In a syringe pump the pusher is driven by a nut in two halves, and this one closes from below. To free the pusher it drops 2.2 mm. Heights count from the lead screw's axis, y to the rear.

The screw is 5/16-24, 7.94 mm outside, 1.058 mm lead, greased. A pocket in the pusher guides the part: y ±15, 10.5 mm deep along the screw between floor and cover, ceiling 34 mm up, open below. The base plate lies 12 mm under the axis. The upper half fills y −15 to 6.95 from 0.5 mm above the axis upward.

The only cam slide is above the screw. It holds and moves your part by a 4 mm steel pin, pressed in at y 11, 27 mm up. Thrust on both halves together is 334 N, and 650 N at motor stall, when the thread pushes this half down with 119 N. Yearly need: 1,500.

The load is below the screw and the cam above it, so the part becomes an L: a threaded foot under the screw, and an arm that passes behind it up to the pin. One slide can then work both halves.

The material is C360 brass, for running on a greased stainless screw. It is threaded as a full nut before the upper half is milled away. The thread is milled, not tapped, and starts at the same angle and from the same end face as the other half's: with 0.1 mm of play in the pocket, two halves out of step would not both close on the screw.

The arm is 7.9 mm wide and centred on the pin, with 2 mm of metal on either side of the hole. At stall, 119 N acting 11 mm to one side bends it with 1.3 N m at most. Through the pin hole that is about 14 MPa, plus 3 MPa of tension, which is little for brass.

The foot has 4.3 mm under the thread. Its underside is 8.3 mm below the axis, so it still clears the base plate by 1.5 mm when dropped. Its split face lies 0.5 mm below the axis, which lets the thread close before the halves can meet. At 10.4 mm long, it has 0.1 mm of play in the pocket.

CAD program (build123d, mm):

```python
"""Lower half nut. Here z counts from the top of the base plate, 12 mm under the screw's axis, and x from the pusher's middle."""

from build123d import *

AXIS_Z = 12
SCREW_D = 7.94
PUSHER_T = 36
CAM_D = 4
CAM_PINS = {1: (-2.5, 37), -1: (11, 39)}  # of the half that opens upward, and of the one that opens downward
CAM_PRESS = 0.02
NUT_W = 30
NUT_LEG = 7
NUT_Z = (3.7, 43)
NUT_GAP = 1
NUT_PLAY = 0.05
SLIDE_T = 9
NUT_COVER_T = 3
NUT_X = (NUT_COVER_T - PUSHER_T / 2 + NUT_PLAY, -SLIDE_T / 2 - NUT_PLAY)
DOWN = (Align.CENTER, Align.CENTER, Align.MAX)
CUT = Mode.SUBTRACT
X = Vector(1, 0, 0)
Y = Vector(0, 1, 0)


def facing(way, x=0, y=0, z=0):
    """The place at x, y, z whose own z points this way."""
    return Location(Plane((x, y, z), Y if way.X else X, way))


def drilled(d, depth, *places):
    with Locations(*places):
        Cylinder(d / 2, depth, align=DOWN, mode=CUT)


def rounded(*corners):
    """A flat outline through corners (x, y) or (x, y, radius)."""
    with BuildSketch() as outline:
        Polygon(*[c[:2] for c in corners], align=None)
        for x, y, r in (c for c in corners if len(c) > 2):
            fillet(outline.vertices().sort_by_distance((x, y, 0))[0], r)
    face = outline.face()
    return face if face.normal_at().Z > 0 else -face


def nut_outline(way):
    """In y and z. The lower half has a leg that reaches up past the other to its own cam slot."""
    w, (low, top), split = NUT_W / 2 - NUT_PLAY, NUT_Z, AXIS_Z + way * NUT_GAP / 2
    if way > 0:
        return rounded((-w, split), (NUT_LEG - NUT_PLAY, split), (NUT_LEG - NUT_PLAY, top), (-w, top))
    return rounded((-w, low), (w, low), (w, top), (NUT_LEG + NUT_PLAY, top), (NUT_LEG + NUT_PLAY, split), (-w, split))


way = -1

with BuildPart() as nut:
    with BuildSketch(Plane.YZ.offset(NUT_X[0])):
        add(nut_outline(way))
    extrude(amount=NUT_X[1] - NUT_X[0])
    drilled(SCREW_D, PUSHER_T, facing(X, 0, 0, AXIS_Z))
    drilled(CAM_D - CAM_PRESS, PUSHER_T, facing(X, 0, *CAM_PINS[way]))

result = nut.part
```
